Close the top of a warning light that rides 1.3 m up on a robot's whip mast. You're closing an acrylic tube, 25 mm outside and 21 inside. The lamp within ends 8 mm below the tube's upper edge, and you must not touch it. The cap faces rain and sun all year, and hits the ground or a wall when the mast is knocked over. Nothing else mates with it. It should weigh under 10 g, since the mast has to stand up again by itself. 100 a year.

A plug with a brim does the job. The plug is 20.8 mm across, 0.1 mm smaller all round than the tube for glue, and goes in 4 mm, which leaves another 4 above the lamp. Its end is chamfered by 0.5 so that it starts easily.

The brim is 26 mm, half a millimetre past the tube all round, so the cap's edge meets a wall before the acrylic does. It is 9 mm high with a 3 mm radius on top, where water runs off. I leave it solid: at about 6 cm³ of PA12 it weighs some 6 g, within the limit. It is printed and painted black.

The part in FreeCAD (millimetres):

```python
"""Beacon cap."""

import FreeCAD as App
import Part
from FreeCAD import Vector

GLUE = 0.1
BEACON_D = 26
BEACON_CAP = 9
BEACON_TUBE_D, BEACON_WALL = 25, 2
BEACON_SPIGOT = BEACON_TUBE_D - 2 * BEACON_WALL - 2 * GLUE


spigot = Part.makeCylinder(BEACON_SPIGOT / 2, 4, Vector(0, 0, -4))
spigot = spigot.makeChamfer(0.5, [e for e in spigot.Edges if e.CenterOfMass.z < -3.99])

cap = Part.makeCylinder(BEACON_D / 2, BEACON_CAP)
cap = cap.makeFillet(3, [e for e in cap.Edges if e.CenterOfMass.z > BEACON_CAP - 0.01])
cap = cap.fuse(spigot).removeSplitter()

result = cap
Part.show(result)
```
